This is the fixed post of a small sun tracker, five a year, used dry. Heights are from its foot, angles from +x. Below is a flange with a 37.95 mm spigot 2 mm high and four countersunk M3 screws on a 44.5 mm circle at 45°. On top, 52 mm up, sits a 41 mm hub held by four M4 screws on a 32 mm circle at 45°, entering 6.5 mm, with a 3 mm dowel at 180° on the same circle, entering 4.5 mm. A hollow shaft's 19.98 mm pilot enters 4 mm, and wires must pass up through it. A supply lead enters at 32 mm, 211°, through a bush for a 7 mm hole; a second such bush is at 29.5 mm, 0°. A switch bracket, its leg between 11 and 24 mm up, bears on a plane 24 mm from the axis at 0°, with two M3 screws 9 mm apart at 15.5 mm. Worst load: 100 N sideways, 228 mm above the foot.

The post has to locate two round neighbours on one axis and leave room for wiring, so it is turned from 6061 bar and black anodised. The outside is 51 mm. A 38 mm bore from below takes the flange's spigot and makes the wiring room. It stops at 42 mm, leaving a 10 mm top with a 20 mm hole for the pilot, the tapped M4 holes and a press hole for the dowel.

The wall is 6.5 mm, and the foot's M3 threads run down its middle, 8 mm deep. The push gives 22.8 N·m at the foot. Tipping about the rim in line with one screw, the opposite one takes about 300 N, or 60 MPa in an M3.

A flat 1.5 mm deep and 16 mm high seats the bracket, with 1.5 mm to spare above and below its leg. The two 7 mm wire holes go straight through the wall into the bore.

The model, in FreeCAD:

```python
"""Column."""

import math
import FreeCAD as App
import Part
from FreeCAD import Vector

TAP_DRILL = {2.5: 2.05, 3: 2.5, 4: 3.3, 5: 4.2}
EDGE = 0.4
PRESS = 0.02
FOOT_PCD = 44.5
COLUMN_D, COLUMN_H = 51, 52
COLUMN_BORE, COLUMN_ROOM, FOOT_THREAD, FOOT_DRILL = 38, 42, 8, 11
INLET_D, INLET_Z, INLET_ANGLE = 7, 32, 211
SWITCH_Z = 24
SWITCH_WIRE_UP = 5.5
BRACKET_DROP = 13
FLAT_X, FLAT_H, BRACKET_SCREWS, BRACKET_SCREW_DROP = 24, 16, 9, 8.5
HUB_PCD = 32
DOWEL_D = 3
SHAFT_D = 20


def polar(radius, angle):
    return radius * math.cos(math.radians(angle)), radius * math.sin(math.radians(angle))


HUB_HOLES = [polar(HUB_PCD / 2, 45 + 90 * k) for k in range(4)]
DOWEL_HOLE = (-HUB_PCD / 2, 0)
FOOT_HOLES = [polar(FOOT_PCD / 2, 45 + 90 * k) for k in range(4)]


def blind_hole(d, depth, drill, drill_depth):
    """A tapped hole from z = 0 downward, with the drilled hole and its point below the thread."""
    point = drill / 2 / math.tan(math.radians(70))
    down = Vector(0, 0, -1)
    thread = Part.makeCylinder(d / 2, depth, Vector(0, 0, 0), down)
    drilled = Part.makeCylinder(drill / 2, drill_depth - depth, Vector(0, 0, -depth), down)
    tip = Part.makeCone(drill / 2, 0, point, Vector(0, 0, -drill_depth), down)
    return thread.fuse(drilled).fuse(tip)


foot_hole = blind_hole(3, FOOT_THREAD, TAP_DRILL[3], FOOT_DRILL)

column = Part.makeCylinder(COLUMN_D / 2, COLUMN_H)
column = column.cut(Part.makeCylinder(COLUMN_BORE / 2, COLUMN_ROOM))
column = column.cut(Part.makeCylinder(SHAFT_D / 2, COLUMN_H))
rims = [e for e in column.Edges
        if isinstance(e.Curve, Part.Circle)
        and min(abs(e.CenterOfMass.z), abs(e.CenterOfMass.z - COLUMN_H)) < 1e-4]
column = column.makeChamfer(EDGE, rims)

for x, y in HUB_HOLES:
    column = column.cut(Part.makeCylinder(2, COLUMN_H - COLUMN_ROOM, Vector(x, y, COLUMN_ROOM)))
column = column.cut(Part.makeCylinder((DOWEL_D - PRESS) / 2, COLUMN_H - COLUMN_ROOM, Vector(*DOWEL_HOLE, COLUMN_ROOM)))
for x, y in FOOT_HOLES:
    place = App.Placement(Vector(x, y, 0), App.Rotation(Vector(1, 0, 0), 180))
    column = column.cut(foot_hole.transformed(place.toMatrix()))

# supply inlet
column = column.cut(Part.makeCylinder(INLET_D / 2, COLUMN_D, Vector(0, 0, INLET_Z), Vector(*polar(1, INLET_ANGLE), 0)))

# flat, tapped holes and wire hole for the main switch
flat_z = SWITCH_Z - BRACKET_DROP / 2 - FLAT_H / 2
column = column.cut(Part.makeBox(COLUMN_D, COLUMN_D, FLAT_H, Vector(FLAT_X, -COLUMN_D / 2, flat_z)))
for s in (-1, 1):
    start = Vector(0, s * BRACKET_SCREWS / 2, SWITCH_Z - BRACKET_SCREW_DROP)
    column = column.cut(Part.makeCylinder(1.5, COLUMN_D, start, Vector(1, 0, 0)))
column = column.cut(Part.makeCylinder(INLET_D / 2, COLUMN_D, Vector(0, 0, SWITCH_Z + SWITCH_WIRE_UP), Vector(1, 0, 0)))

result = column
Part.show(result)
```
